- Holds a sprung button flush in the end of a fuse barrel, and lets go once the fuse's silver ribbons have melted.
- Datum: barrel axis, at the outer face of the lower end.
- Button: 1 mm eye across the axis, 11.5 mm in; the spring pulls it outwards with 9 N.
- Insulating disc above it: two 0.4 mm holes, 5 mm apart.
- Brass cup round them: 16 mm outside, rim at 31.6 mm. One end of the wire is fixed to its outside.
- Ceramic core: notches on a 21 mm radius, rising 55.4 mm a turn from 36.6 mm. A 4 mm slot across its lower end, up to 36.7 mm, lets the wire out to them.
- Copper tab at 766 mm: the other end is fixed there.
- About 3 V end to end in service; the system's 22 kV to earth once the ribbons open.
- Surrounded by sand at about 135 °C. 1,000 a year.

In service the wire should carry almost nothing; after a fault it must melt at once. High resistance gives both, so it is nichrome, 0.2 mm thick. About 1.97 m of it has some 69 ohms. At 3 V that passes about 40 mA, which hardly warms it. With 22 kV across it, hundreds of amperes would flow, and it melts.

The length comes from winding it 13 turns round the core. Run straight, it would be only about 0.82 m long, loop and ends included, and leave a much shorter path for the arc once it has gone.

At the lower end it runs from the cup's outside over the rim, down through the disc and the button's eye, and up again. Two legs share the 9.2 N, so each carries 4.6 N on 0.031 mm², about 146 MPa. It then turns outwards to the first notch. The bends have a 0.5 mm radius.

It is looped and wound straight from the reel. A straight 7 mm at each end is left for brazing, and the ends are trimmed once the wire is taut.

The part in CadQuery (millimetres):

```python
"""Indicator wire. As long as a ribbon. When the ribbons open it takes the current, and its loop melts away and frees the button."""

from math import asin, cos, degrees, radians, sin
import cadquery as cq

FUSE_L = 784
WIND_R = 21
RIBBONS = 2
TURNS = 13
RIBBON_START = 32
TAIL_L = 7
LEAD = (FUSE_L - 2 * RIBBON_START) / TURNS
STROKE = 5.1
COLLAR_T = 2
EYE_D = 1
EYE_Z = 11.5
CUP_Z = 2
CUP_D = 16
CUP_FLOOR = 1.5
BUSH_T = 2.5
SEAL_T = 7
SPRING_L = 11
WIRE_D, WIRE_BEND, WIRE_LEGS = 0.2, 0.5, 5
WIRE_FROM, WIRE_TO = 120, 360 * TURNS + 180  # degrees round the core, from its slot to the upper tab
SPRING_Z = CUP_Z + STROKE + COLLAR_T
BUSH_Z = SPRING_Z + SPRING_L + CUP_FLOOR
CUP_TOP = BUSH_Z + BUSH_T + SEAL_T + WIRE_BEND
WIRE_Z = RIBBON_START + LEAD * (WIRE_FROM - 180 / RIBBONS) / 360  # it runs midway between the ribbons


def wound(angle):
    """The place on a winding, so many degrees further on."""
    return cq.Location((0, 0, LEAD * angle / 360), (0, 0, angle))


def wire_loop():
    """Over the cup's rim, down through the button's eye, up again, and out through the core's slot onto the winding."""
    side, leg = (CUP_D + WIRE_D) / 2, WIRE_LEGS / 2
    rim, eye = CUP_TOP + WIRE_BEND, EYE_Z + (EYE_D - WIRE_D) / 2
    reach = WIND_R + WIRE_D / 2 - WIRE_BEND
    past = degrees(asin(WIRE_BEND / reach))
    out = reach * cos(radians(past))
    bend = WIRE_BEND

    def onto_winding(angle):
        """A point of the last bend, which leaves the XZ plane towards +Y."""
        a = radians(angle)
        return (out + bend * cos(a), WIRE_Z, -bend - bend * sin(a))

    path = (
        cq.Workplane("XZ")
        .moveTo(-side, CUP_TOP - TAIL_L)
        .lineTo(-side, rim - bend)
        .tangentArcPoint((bend, bend))
        .lineTo(-leg - bend, rim)
        .tangentArcPoint((bend, -bend))
        .lineTo(-leg, eye + bend)
        .tangentArcPoint((bend, -bend))
        .lineTo(leg - bend, eye)
        .tangentArcPoint((bend, bend))
        .lineTo(leg, WIRE_Z - bend)
        .tangentArcPoint((bend, bend))
        .lineTo(out, WIRE_Z)
        .threePointArc(onto_winding((past - 90) / 2), onto_winding(past))
        .wire()
    )
    return path.val(), past


def section(place):
    """The wire's section at a place on the winding, facing along it."""
    plane = cq.Plane(place * cq.Location((WIND_R + WIRE_D / 2, 0, 0), (-90, 0, 0)))
    return (
        cq.Workplane(plane)
        .transformed(rotate=(0, 0, 22.5))
        .polygon(8, WIRE_D, circumscribed=True)  # round wire
    )


loop, past = wire_loop()
turns, rest = divmod(WIRE_TO - WIRE_FROM - past, 360)
start = cq.Location((0, 0, WIRE_Z), (0, 0, past))
helix = cq.Wire.makeHelix(LEAD, LEAD, WIND_R + WIRE_D / 2)
last_helix = cq.Wire.makeHelix(LEAD, LEAD * rest / 360, WIND_R + WIRE_D / 2)

wire = section(start).sweep(loop, transition="transformed")
turn = section(wound(0)).sweep(helix, isFrenet=True).val()
for k in range(int(turns)):
    wire = wire.union(cq.Workplane(obj=turn.moved(start * wound(360 * k))))
last_turn = section(wound(0)).sweep(last_helix, isFrenet=True).val()
wire = wire.union(cq.Workplane(obj=last_turn.moved(start * wound(360 * turns))))
wire = wire.union(section(start * wound(360 * turns + rest)).extrude(TAIL_L))

result = wire
```
